A breaker's latch is held by a small lever, which overload or short circuit must turn. Datum, in mm: main shaft axis; x from the pole's middle, y along the breaker, z to the front.
- Turn on a 2 mm shaft, within x 1.1 to 5.1.
- At OFF, await the latch, x 2.9 to 4.9, at (y, z) = (6.6, 3.25). Its rim has radius 5 about (3.5, 7.2).
- At OFF, take a 2.4 mm pin at (9.9, 3.8) that links both poles, and a return spring, 2.5 inside, at (−8, −4.5), x 3.9.
- For ON, everything turns 26° from y towards z. Then a bimetal's 1.2 mm wire at (−4.4, −10.2), x 3 to 6.2, pulls towards −y, with 1.1 mm of travel for release.
- At ON, a 1.5 mm rod at x 0, z −8.5 pushes from y 6.8 towards −y, by up to 3.7 mm and with up to 25 N. It must also knock open the contact arm, x −1 to 1, whose face then stands in the rod's line at about y 1.
- Up to 60 °C around the breaker; the bimetal, whose wire touches the lever, warms by about 95 K before it trips. Flame-retardant.
- Quantity: 1,000,000 a year.

Two trip devices and the other pole all have to reach one catch, so I give the lever an arm for each and mould it in glass-filled, flame-retardant PBT. Most of it is a 2 mm plate, with a hub 3.8 mm long to keep it upright on the shaft. Even at 60 + 95 = 155 °C the bimetal stays well below the 225 °C or so at which PBT melts, and its thin wire brings the lever only part of that heat.

The bimetal pulls 10.2 mm from the shaft, so its 1.1 mm turns the lever about 6°. At the catch, 7.3 mm out, that is 0.8 mm, and I make the hook 0.8 mm deep. Its face is square to the radius from the shaft. The latch's load then runs through the axis and doesn't turn the lever.

The rod works in the pole's middle, beside the plate. A round striker, 2.6 mm across, reaches over to it and across the full thickness of the contact arm. The rod thus frees the latch first and then drives the striker against the arm. The latch is free after about 1.2 mm of the rod's way; the arm is met after about 6.8 − 1 − 2.6 = 3.2 mm, which leaves 0.5 mm of the 3.7 to knock it open. At its root the striker sees 25 × 2.9 / 1.8 = 40 MPa. Warmed to 100 °C, glass-filled PBT still bears about 60 MPa.

A nib locates the return spring.

The model, in OpenSCAD:

```openscad
// Trip lever.

$fn = 96;

DRAFT = 0.5;
PLAY = 0.1;
RUN = 0.15;  // clearance of a pin that turns in a moulded hole
WALL = 1.2;
BOSS_X = 5.1;
SHAFT_D = 2;
POST_R = 8;
POST_ANGLE = 64;
LATCH_R = 5;
CATCH_ANGLE = -52;  // the trip lever lets go after 6 degrees, and meets the arm after 10 or more
CATCH_DEPTH = 0.8;
LEVER_X = [2.9, 4.9];
HUB_D = 4.8;
TRIP_PIN = [9.9, 3.8];
TRIP_PIN_D = 2.4;
STRIKER = [1.3, -9.2];
STRIKER_D = 2.6;
SPRING_Y = -8;
TAIL_Z = -4.5;
NIB = 1.6;
ARM_T = 2;
HUB_X = ARM_T / 2 + PLAY;
TRIP_LEVER = [[9.4, 5.4], [10.5, 1.8], [2.4, -2], [2.5, -9.2], [0.1, -9.2], [-1.5, -6.8], [-8.8, -5.8], [-9.8, -8.2],
              [-11.2, -7.7], [-11.2, TAIL_Z], [-6.2, TAIL_Z], [-2, 0], [0, 2.3], [5, 3.5]];
eps = 0.01;

function at_angle(radius, angle, about = [0, 0]) = about + radius * [cos(angle), sin(angle)];
function bearing(point) = atan2(point[1], point[0]);

POST = at_angle(POST_R, POST_ANGLE);
CATCH = at_angle(LATCH_R, CATCH_ANGLE, POST);
out = bearing(CATCH);  // the catch's greased face is square to its radius, so the load doesn't turn the lever

module box(y0, z0, y1, z1) {
    translate([y0, z0]) square([y1 - y0, z1 - z0]);
}

module disc(diameter, centre = [0, 0]) {
    translate(centre) circle(d = diameter);
}

// Round boss from start down to end; it narrows that way by the draft angle, and has its diameter at true_at.
module boss(diameter, centre, start, end, true_at) {
    translate([centre[0], centre[1], end])
        cylinder(h = start - end,
                 r1 = diameter / 2 - (true_at - end) * tan(DRAFT),
                 r2 = diameter / 2 + (start - true_at) * tan(DRAFT));
}

module profile() {
    difference() {
        polygon(TRIP_LEVER);
        disc(2 * LATCH_R + 0.04, POST);
    }
    translate(CATCH) rotate(out) box(0.04, -1.8, 1.5, CATCH_DEPTH);
    box(SPRING_Y - WALL / 2, TAIL_Z - 1, SPRING_Y + WALL / 2, TAIL_Z + NIB);
    disc(STRIKER_D + 0.4, STRIKER);
}

module lever() {
    difference() {
        union() {
            translate([0, 0, LEVER_X[0]])
                linear_extrude(LEVER_X[1] - LEVER_X[0]) profile();
            boss(HUB_D, [0, 0], LEVER_X[1], HUB_X, LEVER_X[1]);
            boss(TRIP_PIN_D + 2, TRIP_PIN, LEVER_X[1], HUB_X, LEVER_X[1]);
            // the push rod drives it through the catch and on against the arm
            boss(STRIKER_D, STRIKER, LEVER_X[0] + eps, -ARM_T / 2, 0);
        }
        linear_extrude(BOSS_X) {
            disc(SHAFT_D + RUN);
            disc(TRIP_PIN_D + RUN, TRIP_PIN);
        }
    }
}

// drawn in y and z, and extruded along x
rotate([90, 0, 90]) lever();
```
